- The right-hand end of a shaft that drives a saw's bridge along two racks. It turns one pinion and an encoder.
- Positions along the axis, from the inner end:
  - 0 to 50 mm: clamp coupling, 40 mm bore
  - 57 to 103 mm: bearing, 40 mm bore
  - 147 to 217 mm: pinion, 40 mm bore, with a 12 x 8 x 63 mm key at its middle; it must not shift outward
  - 337 to 383 mm: second bearing, 40 mm bore
  - from 386.5 mm: encoder coupling, 10 mm bore, with the encoder's own shaft starting at 402 mm
- The pinion goes on from the inner end.
- Worst load: 12 kN at the pinion's 45 mm radius, at the drive's peak and if the other rack carries nothing. The teeth mesh at 162 mm.
- Slow turning, about 14 rpm, under a cover. 60 a year.

The stub sees 540 N m and bending between bearings 272 mm apart. The tooth load of 12.8 kN, 78 mm from one bearing's centre, gives 710 N m. At the keyed 40 mm section that is about 132 MPa in bending, or 155 MPa combined with the torque, which C45 carries without hardening.

It is turned from 44.45 mm bar. The full bar size is left from 217 to 327 mm, and its inner shoulder stops the pinion from moving outward. Both ends are turned to 39.98 mm, so pinion, bearings and coupling slide on.

The keyseat is 5 mm deep and centred at 182 mm. Its side is 4.1 mm high, so the key's straight length of 51 mm presses on it with 27 kN / (4.1 x 51) = 129 MPa.

The outer seat ends at 385 mm. A 10 mm spigot, 14 mm long, enters the encoder's coupling and stops 3 mm short of the encoder's shaft.

CAD program (build123d, mm):

```python
"""Encoder stub."""

from build123d import *

LEAD_IN = 0.5
STAND_X = 2500
RACK_X = -58
PINION_FACE, PINION_HUB = 30, 40
PINION_L = PINION_FACE + PINION_HUB
SHAFT_D = 40
SHAFT_PLAY = 0.02
SHAFT_SEAT = SHAFT_D - SHAFT_PLAY
PINION_KEY = (12, 8, 63, 5)
JOINT_X = 2280
PINION_AT = STAND_X + RACK_X - PINION_FACE / 2 - JOINT_X
STUB_BAR, STUB_SEAT, STUB_KEY = 44.45, PINION_AT + PINION_L, PINION_AT + PINION_L / 2
ENCODER_STUB = [(SHAFT_SEAT, STUB_SEAT), (STUB_BAR, 110), (SHAFT_SEAT, 58), (10, 14)]
ALONG = {"X": (1, 0, 0), "Y": (0, 1, 0), "Z": (0, 0, 1)}
CUT = Mode.SUBTRACT


def across(axis, at):
    return {"X": Plane.YZ.offset(at), "Y": Plane.XZ.offset(-at), "Z": Plane.XY.offset(at)}[axis]


def pull(sketch, axis, span, mode=Mode.ADD):
    extrude(across(axis, span[0]) * sketch, amount=span[1] - span[0], dir=ALONG[axis], mode=mode)


def outline(corners):
    """A polygon; a third number rounds its corner."""
    if sum(a[0] * b[1] - a[1] * b[0] for a, b in zip(corners, [*corners[1:], corners[0]])) < 0:
        corners = corners[::-1]
    face = Face(Wire.make_polygon([c[:2] for c in corners]))
    for a, b, radius in (c for c in corners if len(c) == 3):
        face = face.fillet_2d(radius, [face.vertices().sort_by_distance((a, b, 0))[0]])
    return face


def length_of(steps):
    return sum(length for _, length in steps)


def contour(steps, inside=False):
    """Radius and height along a stepped shaft or bore, with a lead-in on every proud edge."""
    points, z, out = [], 0, -1 if inside else 1
    for k, (d, length) in enumerate(steps):
        first, last = (not 0 <= n < len(steps) or out * (d - steps[n][0]) > 2 * LEAD_IN for n in (k - 1, k + 1))
        points += [(d / 2 - out * LEAD_IN, z), (d / 2, z + LEAD_IN)] if first else [(d / 2, z)]
        z += length
        points += [(d / 2, z - LEAD_IN), (d / 2 - out * LEAD_IN, z)] if last else [(d / 2, z)]
    return points


def spun(corners, mode=Mode.ADD):
    revolve(Plane.XZ * outline(corners), Axis.Z, mode=mode)


def turned(steps, bore=None):
    spun(contour(steps) + (contour(bore, True)[::-1] if bore else [(0, length_of(steps)), (0, 0)]))


def keyseat(key, shaft_d, at):
    """In the +X side of a shaft along Z."""
    width, _, length, depth = key
    with BuildSketch() as shape:
        with Locations((0, at)):
            SlotOverall(length, width, rotation=90)
    pull(shape.sketch, "X", (shaft_d / 2 - depth, shaft_d / 2), CUT)


with BuildPart() as p:
    turned(ENCODER_STUB)
    keyseat(PINION_KEY, SHAFT_D, STUB_KEY)

result = p.part
```
